Design the shaft of a four-pole servo motor, 1,200 a year. Datum is the mounting face, rearward positive.

- Pulley: 9.525 mm bore, shaft end at −20.8. Pushed home, it must clear a fixed rim at −1.6.
- Bearings: 12 mm bore from 1 to 9 mm, held both ways, with a 0.3 mm corner radius; 10 mm bore from 107.5 to 115.5 mm.
- Magnets: 25.1 mm inside, bonded on from 23.0 to 95.6 mm. The flux must pass through the shaft. Four bars 2 mm wide part the poles and need an exact angle.
- Two rings, 18 mm bore and 4 mm long, one at each end of the magnets.
- Encoder hub: 8 mm bore, front face at 118.3 mm, up to 129 mm available. Its M3 set screw, at 121.3 mm, must fix its angle to the bars.

Loads: 90 N sideways at −10.4 mm, and 3 N m.

The flux needs a magnetic core, so shaft and magnet hub are one piece of 420 stainless. It is turned from bar and ground between centres, so that all seats run true to one axis.

The hub is 25 mm across and 72.6 mm long, with four slots 2.05 mm wide and 1 mm deep for the bars. Seats of 17.95 mm take the rings.

The journals are 12.01 and 10.01 mm for a light press, each against a 14.5 mm shoulder. Root radii of 0.2 mm stay inside the bearing's corner. A circlip groove in front of the first bearing holds it the other way.

The pulley stops on a shoulder at −2.4 mm, 0.8 mm clear of the rim. Bending there is 90 × 8 / 84.8 = 8.5 MPa, and torsion 18 MPa, so the pulley's bore sets this diameter, not strength. The 7.98 mm tail has a flat 3.5 mm from the axis, in line with one slot.

CAD program (build123d, mm):

```python
"""Shaft."""

from math import radians, tan
from build123d import *

EDGE = 0.3
LEAD_IN = 0.5
FLANGE_T = 8.8
HOUSING_L = 104
BELL_T = 6.5
PILOT_H = 1.6
SHAFT_D, SHAFT_OUT = 9.525, 20.8  # NEMA 23 shaft, 3/8 inch
SHOULDER_PROUD = 0.8  # a pulley pushed home runs clear of the pilot
SPIGOT_H = 2
FRONT_BORE = 12
REAR_BORE = 10
BEARING_W = 8
JOURNAL_FIT = 0.01
FRONT_BEARING_X = 1
SHAFT_GROOVE_D = 11.5
SHAFT_GROOVE_W = 1.1
BELL_FLOOR = 1.8
WAVE_ROOM = 2
LAM_T = 0.5
LAM_COUNT = 132
END_LAM_COUNT = 6
END_PACK = LAM_T * END_LAM_COUNT
STACK_L = LAM_T * LAM_COUNT + 2 * END_PACK
END_ROOM = 15.5
HUB_D = 25
POLES = 4
STACKS = 3
MAGNET_GAP = 0.15
HUB_L = STACK_L + (STACKS + 1) * MAGNET_GAP
POLE_SLOT_W = 2.05
POLE_SLOT_DEPTH = 1
RING_SEAT_D = 17.95
RING_T = 4
NECK_D, TAIL_D, TAIL_OUT, CENTRE_DEPTH = 14.5, 7.98, 8.5, 2.2
FLAT_V = 3.5  # the set screw's flat, in line with a pole key
ROOT_R, SHOULDER_R = 0.4, 0.2
EHUB_START = -1
HOUSING_X = FLANGE_T
BELL_X = HOUSING_X + HOUSING_L
BOX_X = BELL_X + BELL_T
STACK_END = BELL_X - SPIGOT_H - END_ROOM
STACK_X = STACK_END - STACK_L
HUB_X = STACK_X - (HUB_L - STACK_L) / 2
HUB_END = HUB_X + HUB_L
WAVE_X = BOX_X - BELL_FLOOR - WAVE_ROOM
REAR_BEARING_X = WAVE_X - BEARING_W
FRONT_SHOULDER = FRONT_BEARING_X + BEARING_W
TAIL_X, SHAFT_END = BOX_X + EHUB_START, BOX_X + TAIL_OUT


def half_section(points, roots=(), radius=ROOT_R):
    """Half of a round piece as (diameter, z) corners; those listed in roots are rounded."""
    with BuildSketch(Plane.XZ) as section:
        with BuildLine():
            Polyline([(d / 2, z) for d, z in points], close=True)
        make_face()
        if roots:
            fillet([section.vertices().sort_by_distance((d / 2, z, 0))[0] for d, z in roots], radius)
    return section.sketch


UP = (Align.CENTER, Align.CENTER, Align.MIN)
FRONT_STEPS = [(RING_SEAT_D, HUB_X - RING_T - LEAD_IN), (NECK_D, FRONT_SHOULDER), (FRONT_BORE + JOURNAL_FIT, -PILOT_H - SHOULDER_PROUD), (SHAFT_D, -SHAFT_OUT)]
REAR_STEPS = [(RING_SEAT_D, HUB_END + RING_T + LEAD_IN), (NECK_D, REAR_BEARING_X), (REAR_BORE + JOURNAL_FIT, TAIL_X), (TAIL_D, SHAFT_END)]

with BuildPart() as shaft:
    with Locations((0, 0, HUB_X)):
        Cylinder(HUB_D / 2, HUB_L, align=UP)
    for start, way, steps in ((HUB_X, -1, FRONT_STEPS), (HUB_END, 1, REAR_STEPS)):
        outline, roots = [(0, start - way), (HUB_D, start - way), (HUB_D, start)], []
        for d, end in steps:
            roots.append((d, start))
            outline += [(d, start), (d, end - way * EDGE), (d - 2 * EDGE, end)]
            start = end
        revolve(half_section([*outline, (0, start)], roots, SHOULDER_R), Axis.Z)
    # circlip groove, and the centres on which it is ground
    with BuildSketch(Plane.XY.offset(FRONT_BEARING_X)):
        Circle(FRONT_BORE)
        Circle(SHAFT_GROOVE_D / 2, mode=Mode.SUBTRACT)
    extrude(amount=-SHAFT_GROOVE_W, mode=Mode.SUBTRACT)
    with Locations(Location((0, 0, -SHAFT_OUT)), Location((0, 0, SHAFT_END), (180, 0, 0))):
        Cone(CENTRE_DEPTH * tan(radians(30)), 0, CENTRE_DEPTH, align=UP, mode=Mode.SUBTRACT)
    # slots for the pole keys, and the flat that times the code wheel to them
    with BuildSketch(Plane.XY.offset(HUB_X)):
        with PolarLocations(HUB_D / 2, POLES):
            Rectangle(2 * POLE_SLOT_DEPTH, POLE_SLOT_W)
    extrude(amount=HUB_L, mode=Mode.SUBTRACT)
    with Locations((0, FLAT_V, BOX_X)):
        Box(TAIL_D, TAIL_D, TAIL_OUT, align=(Align.CENTER, Align.MIN, Align.MIN), mode=Mode.SUBTRACT)

result = shaft.part
```
